Design the 153 mm long body between the two end shields of a servo motor, 6,000 a year. Measured from its front face, it holds a laminated steel core, 165 ±0.06 mm in diameter, from 38 to 118 mm, against 47.5 N m at up to 110 °C, and carries the core's heat outward. The shields enter 4.5 mm with spigots of 162.98 mm in front and 164.73 mm behind, each sealed by an O-ring of 2 mm cord. Four M6 through screws run at (-47.5, 83), (-83, -47.5), (47.5, -83) and (83, 47.5) mm. A connector base sits on top, 90 mm above the axis, with M4 screws on a 40 mm square centred at 125.5 mm; below it come a 14 mm grommet at 140 mm and an M4 earth screw at 119 mm, 15 mm off centre. The body must stay within 180 mm square and leave its corners open for M12 screws on a 200 mm circle.

The section is the same from end to end, so I extrude it in 6063-T6 and saw it to length. It is a 179 mm round tube with 111 mm flats at top and bottom and side rails. These give metal for the screw ports and leave the corners open. Voids under the flats keep the walls even.

The core is shrunk into a 164.75 mm bore, against a shoulder where the bore narrows to 163 mm. The 0.25 mm fit loses 0.17 mm at 110 °C, because aluminium grows more than steel. The 0.08 mm left holds about 1000 N m. In that bore a core at its lower limit would keep only 0.02 mm, about 250 N m, and a bore 0.02 mm over size, as JS7 allows, would leave none, so such a core could turn under 47.5 N m. The seat is therefore matched to each batch of cores under 165 mm: from 38 to 118 mm it is bored 0.25 mm smaller than the cores measure, down to 164.69 mm, and the bore behind it stays at 164.75 mm for the spigot. In the widest bore that leaves 0.25 - 0.02 - 0.17 = 0.06 mm at 110 °C, or about 750 N m; the smallest core still needs a test. Housings and cores stay together by batch. The program takes the cores' measured size as BATCH_OD. It is set to 165 mm, at which seat and spigot bore are both 164.75 mm.

Counterbores 1.55 mm deep squeeze the O-rings by 22%. The base's M4 threads are blind; the grommet and earth holes go through, inside the sealed base.

CAD program (CadQuery, mm):

```python
"""Housing. Its front face lies in z = 0, and y is up.

STACK_Z, BODY_END, PEDESTAL_Z, GROMMET_Z and EARTH_AT count from the motor's mounting face,
which lies FLANGE_T (14 mm) in front of the housing. The pedestal is the connector base.
"""

import math
import cadquery as cq

PITCH = {3: 0.5, 4: 0.7, 5: 0.8, 6: 1.0}  # ISO metric coarse
MOUTH = 0.3  # chamfer of a tapped hole
LEAD = 0.5  # lead-in of spigots and seats
GLAND_DEPTH = 1.55
GLAND_WIDTH = 2.7
FRAME = 180
FLANGE_T = 14
TUBE_D, FLAT_W = 179, 111
RAIL_H, LEDGE_H, LEDGE_W = 16, 2.5, 169
BODY_END = 174
REAR_T = 7  # the rear shield's share of the body
HOUSING_END = BODY_END - REAR_T
HOUSING_L = HOUSING_END - FLANGE_T
EXTRUDED_D, FRONT_BORE, VOID_WALL, VOID_SPAN = 161, 163, 4, (26, 40)
TIE_AT = (FLAT_W / 2 - RAIL_H / 2, 83)
TIE_HOLE = 6.8
STATOR_OD = 165
BATCH_OD = STATOR_OD  # as the batch's cores measure, 164.94 to 165.06; it sets the bore of their seat
STACK_Z = 52
STACK_L = 80
SHRINK_FIT = 0.25  # 0.08 is left at 110 C, which holds over 1000 N m; the housing bears 120 MPa at -20 C, and takes the stator at 200 C
PEDESTAL_Z = 139.5
PEDESTAL_TAP = 7.1
SHELL_SCREWS = 40
GROMMET_Z = 154
GROMMET_HOLE = 14
EARTH_AT = (15, 133)


def turned(corners):
    """A round shape, by the corners (r, z) of its half section, revolved about z."""
    return cq.Workplane("XZ").polyline(corners).close().revolve(360, (0, 0, 0), (0, 1, 0))


def drilled_depth(d, depth):
    """Full-diameter depth of the core hole under a blind thread."""
    return round(depth + 1.5 * PITCH[d] + 0.05, 2)


def tapped_hole(d, depth, point=140):
    """A blind thread down from z = 0, with its chamfer and core hole."""
    core, bottom = (d - PITCH[d]) / 2, drilled_depth(d, depth)
    tip = bottom + core / math.tan(math.radians(point / 2))
    return turned([(0, 0), (d / 2 + MOUTH, 0), (d / 2, -MOUTH), (d / 2, -depth), (core, -depth), (core, -bottom), (0, -tip)])


def housing_body():
    """Round tube with a flat top and bottom and four side rails; the corners stay open for the mounting bolts."""
    # the tube's seam lies inside the flat top
    tube = cq.Workplane(cq.Plane((0, 0, 0), (0, 1, 0), (0, 0, 1))).circle(TUBE_D / 2).extrude(HOUSING_L)
    flats = cq.Workplane("XY").rect(FLAT_W, FRAME).extrude(HOUSING_L)
    rails = cq.Workplane("XY").rarray(1, FLAT_W - RAIL_H, 1, 2).rect(FRAME, RAIL_H).extrude(HOUSING_L)
    ledges = cq.Workplane("XY").rarray(1, FLAT_W - 2 * RAIL_H, 1, 2).rect(LEDGE_W, 2 * LEDGE_H).extrude(HOUSING_L)
    return tube.union(flats).union(rails).union(ledges).edges("|Z").fillet(0.8)


def housing_extrusion():
    """The extrusion, with screw ports and voids that keep its walls even."""
    voids = (
        cq.Workplane("XY")
        .rarray(sum(VOID_SPAN), 1, 2, 1)
        .rect(VOID_SPAN[1] - VOID_SPAN[0], FRAME - 2 * VOID_WALL + 1)
        .extrude(HOUSING_L)
        .cut(cq.Workplane("XY").circle(STATOR_OD / 2 + VOID_WALL - 0.5).extrude(HOUSING_L))
        .edges("|Z")
        .fillet(1.5)
    )
    bore = cq.Workplane("XY").circle(EXTRUDED_D / 2).extrude(HOUSING_L)
    ties = (
        cq.Workplane("XY")
        .rarray(2 * TIE_AT[0], 2 * TIE_AT[1], 2, 2)
        .circle(TIE_HOLE / 2)
        .extrude(HOUSING_L)
    )
    side_ties = (
        cq.Workplane("XY")
        .rarray(2 * TIE_AT[1], 2 * TIE_AT[0], 2, 2)
        .circle(TIE_HOLE / 2)
        .extrude(HOUSING_L)
    )
    return housing_body().cut(bore).cut(voids).cut(ties).cut(side_ties)


def gland(bore, face, way):
    """An O-ring's counterbore at a joint face, and the lead-in of the bore behind it."""
    r, floor = bore / 2, face + way * GLAND_DEPTH
    return [(r + GLAND_WIDTH, face), (r + GLAND_WIDTH, floor), (r + 0.3, floor), (r, floor + way * 0.5)]


HOUSING_BORE = STATOR_OD - SHRINK_FIT
SEAT_BORE = min(HOUSING_BORE, BATCH_OD - SHRINK_FIT)  # smaller cores get a smaller seat; the spigot's bore stays
SEAT_END = STACK_Z + STACK_L - FLANGE_T
HOUSING_FRONT_CUT = gland(FRONT_BORE, 0, 1)
HOUSING_REAR_CUT = [*gland(HOUSING_BORE, HOUSING_L, -1), (HOUSING_BORE / 2, SEAT_END + LEAD), (SEAT_BORE / 2, SEAT_END),
                    (SEAT_BORE / 2, STACK_Z - FLANGE_T), (FRONT_BORE / 2, STACK_Z - FLANGE_T)]


def housing_top(y=FRAME / 2):
    """The flat top, with u across the motor and v the distance from the mounting face, negative."""
    return cq.Workplane(cq.Plane((0, y, -FLANGE_T), (1, 0, 0), (0, 1, 0)))


shell_tap = tapped_hole(4, PEDESTAL_TAP, 180).val()

housing = (
    housing_extrusion()
    .cut(turned([(0, HOUSING_L), *HOUSING_REAR_CUT, *HOUSING_FRONT_CUT[::-1], (0, 0)]))
    # under the pedestal
    .copyWorkplane(housing_top())
    .center(0, -PEDESTAL_Z)
    .rarray(SHELL_SCREWS, SHELL_SCREWS, 2, 2)
    .cutEach(lambda loc: shell_tap.moved(loc), True)
    .copyWorkplane(housing_top())
    .pushPoints([(0, -GROMMET_Z)])
    .cskHole(GROMMET_HOLE, GROMMET_HOLE + 2 * LEAD, 90, 12)
    .copyWorkplane(housing_top())
    .pushPoints([(EARTH_AT[0], -EARTH_AT[1])])
    .cskHole(4, 4 + 2 * MOUTH, 90, 12)
)

result = housing
```
